A heavy supply cord enters the end of a sheet-steel power strip through this plate, and a 156 N pull on the cord must end here. Datum: x inward from the end, z up from the back, y from mid-width.

Neighbours:
- Cord gland, M40, axis along x at z = 30. Its body is 80 long, 51 over corners, and must not project past x = 0. Its locknut, also 51 over corners, sits inside.
- Rear cover: its back's inner face is at z = 1.2 from x = 100.2, flat within y = ±22.2. M3 screws come up at x = 107.5, y = ±12, and an M6 earth stud at x = 120, y = 7. Its side's inner face is y = 24.8, with M3 screws at x = 9.5, z = 70 and 82. Its low near side also starts at x = 100.2; its inner face is y = -23.4 and it ends at z = 38.
- Front channel: face underside z = 108.8, near side's inner face y = -24.8, and a lip down to z = 97 along the cover's side. Before x = 98 the channel stops at z = 57.

We need 4,000 a year.

To keep the 80 mm gland inside the end, the plate steps in: end wall, ledge at z = 57, lower wall at x = 98, then a foot on the cover's back. It is one folded piece of DC01, punched and powder coated.

The pull acts 27.8 mm above the middle of the foot. If the foot's bend alone took it, the stress would be 156 x 27.8 / (44 x 2² / 6) = 148 MPa in 2 mm sheet. At 1.2 mm it would be 411 MPa and yield, so the sheet is 2 mm. Soft DC01 can begin to yield at 140 MPa, so the bend's skin may just do so; the whole section yields only at 140 x 44 x 2² / 4 = 6160 Nmm, and the pull gives 156 x 27.8 = 4337 Nmm.

The foot is 44 mm wide, to lie flat between the cover's bends. The gland hole is 40.4 mm. At z = 30 the locknut's corners reach down to 4.6 mm, just over the foot's bend, which ends at 4.4. The cover's sides are only 48.2 mm apart there, so the locknut must stand with two flats upright, within 5°: hold it so, and tighten the gland by turning its body.

A 15 mm flange along the cover's side takes the two upper screws and stops at z = 96.8, under the channel's lip. M3 threads are collars 3.1 mm deep. The stud passes a 6.6 mm hole, and its nut draws bare foot onto bare cover for the earth path.

The part in CadQuery (millimetres):

```python
"""Inlet plate."""

import cadquery as cq

WIDTH = 52
FACE_Z = 110
T, R, GAP = 1.2, 1.2, 0.2  # sheet of cover and channel, inner bend radius, play for the coat
PLATE_T = 2  # this plate's sheet; it takes the cord's pull and knocks
NEST = WIDTH / 2 - T - GAP  # half width of what lies between the sides
STEP_X, STEP_Z = 98, 57
LIP_Z = 97
TAB, TAB_HOLE, FOOT, FOOT_W, FOOT_Y, RELIEF = 15, 9.5, 30, 44, 12, 2.5  # side flange, foot and bend relief
STUD_HOLE = 6.6
FOOT_STUD = (22, 7)
INLET_TAPS = (70, 82)
COLLAR_H = 1.1
GLAND_M = 40
GLAND_Z = 30
PLAY = 0.2
BEND = PLATE_T + R  # outer bend radius


def tapped_collars(plate, places, d=3, t=PLATE_T):
    collars = places.circle((d + t) / 2).extrude(t + COLLAR_H)
    holes = places.circle(d / 2).extrude(t + COLLAR_H)
    return plate.union(collars).cut(holes)


def plate_section(step, ledge):
    """End wall, ledge, lower wall and foot."""
    top = FACE_Z - T - GAP
    return (
        cq.Workplane("XZ")
        .moveTo(0, top)
        .lineTo(0, ledge + BEND)
        .tangentArcPoint((BEND, ledge), relative=False)
        .lineTo(step - R, ledge)
        .tangentArcPoint((step, ledge - R), relative=False)
        .lineTo(step, T + BEND)
        .tangentArcPoint((step + BEND, T), relative=False)
        .lineTo(step + FOOT, T)
        .lineTo(step + FOOT, T + PLATE_T)
        .lineTo(step + BEND, T + PLATE_T)
        .tangentArcPoint((step + PLATE_T, T + BEND), relative=False)
        .lineTo(step + PLATE_T, ledge - R)
        .tangentArcPoint((step - R, ledge + PLATE_T), relative=False)
        .lineTo(BEND, ledge + PLATE_T)
        .tangentArcPoint((PLATE_T, ledge + BEND), relative=False)
        .lineTo(PLATE_T, top)
        .close()
    )


def plate_flange(z):
    return (
        cq.Workplane("XY", origin=(0, 0, z))
        .lineTo(0, NEST - BEND)
        .tangentArcPoint((BEND, NEST), relative=False)
        .lineTo(TAB, NEST)
        .lineTo(TAB, NEST - PLATE_T)
        .lineTo(BEND, NEST - PLATE_T)
        .tangentArcPoint((PLATE_T, NEST - BEND), relative=False)
        .lineTo(PLATE_T, 0)
        .close()
    )


def flange_span(ledge):
    return ledge + PLATE_T + R + RELIEF, LIP_Z - GAP


def stepped_plate(step, ledge, taps):
    low, high = flange_span(ledge)
    up = (True, True, False)

    plate = plate_section(step, ledge).extrude(NEST, both=True)
    plate = plate.cut(
        cq.Workplane("XY", origin=(0, NEST, low - RELIEF)).box(2 * PLATE_T, 2 * BEND, FACE_Z, centered=up)
    )
    plate = plate.cut(
        cq.Workplane("XY", origin=(0, -NEST, FACE_Z - T - R)).box(2 * PLATE_T, 2 * R, FACE_Z, centered=up)
    )
    plate = plate.cut(
        cq.Workplane("XY")
        .pushPoints([(step, -NEST), (step, NEST)])
        .box(2 * FOOT, 2 * NEST - FOOT_W, T + BEND, centered=up)
    )
    plate = plate.union(plate_flange(low).extrude(high - low))

    plate = tapped_collars(
        plate, cq.Workplane("XZ", origin=(0, NEST, 0)).pushPoints([(TAB_HOLE, z) for z in taps])
    )
    plate = tapped_collars(
        plate,
        cq.Workplane("XY", origin=(0, 0, T)).pushPoints([(step + TAB_HOLE, s * FOOT_Y) for s in (-1, 1)]),
    )
    # the earth stud's nut draws the bare foot onto the bare cover
    stud = (
        cq.Workplane("XY", origin=(step + FOOT_STUD[0], FOOT_STUD[1], T))
        .circle(STUD_HOLE / 2)
        .extrude(PLATE_T)
    )
    return plate.cut(stud)


gland = cq.Workplane("YZ", origin=(STEP_X, 0, GLAND_Z)).circle(GLAND_M / 2 + PLAY).extrude(PLATE_T)

result = stepped_plate(STEP_X, STEP_Z, INLET_TAPS).cut(gland)
```
